Two hollow posts hold up the backrest of a ride-on truck. Their upper ends stand 1,270 mm above the floor, open and within reach of the driver's hands. Each needs a permanent closure.

- The post is steel box section, 50 × 80 mm outside, with 4 mm walls and 6 mm outside corner radii.
- The end is cut square.
- Cables run inside, so dirt and dropped screws must stay out.
- Nothing may project beyond the post's sides, since a sheet lies flat against one of them.
- It carries no load except a hand leaning on it.
- The post is painted with its end already closed.
- Two per truck, 200 a year.

The closure should stay on for good and leave no edge to catch a sleeve. A small S235 plate, 48 × 78 × 3 mm, is cut by laser and welded on top of the post.

It is 1 mm smaller than the post on every side. That step takes the weld bead, so the bead need not stand out beyond the sides where the sheet lies. The plate still rests on 3 mm of the 4 mm wall all round.

Its corners have the same 6 mm radius as the post. At 3 mm it is close to the wall's thickness, so both edges heat alike during welding. A push-in plastic plug would be quicker to fit, but it could be pulled out, and it could not go through the paint oven with the post.

The part in CadQuery (millimetres):

```python
"""Post cap."""

import cadquery as cq

result = (
    cq.Workplane("XY")
    .rect(48, 78)
    .extrude(3)
    .edges("|Z")
    .fillet(6)
)
```
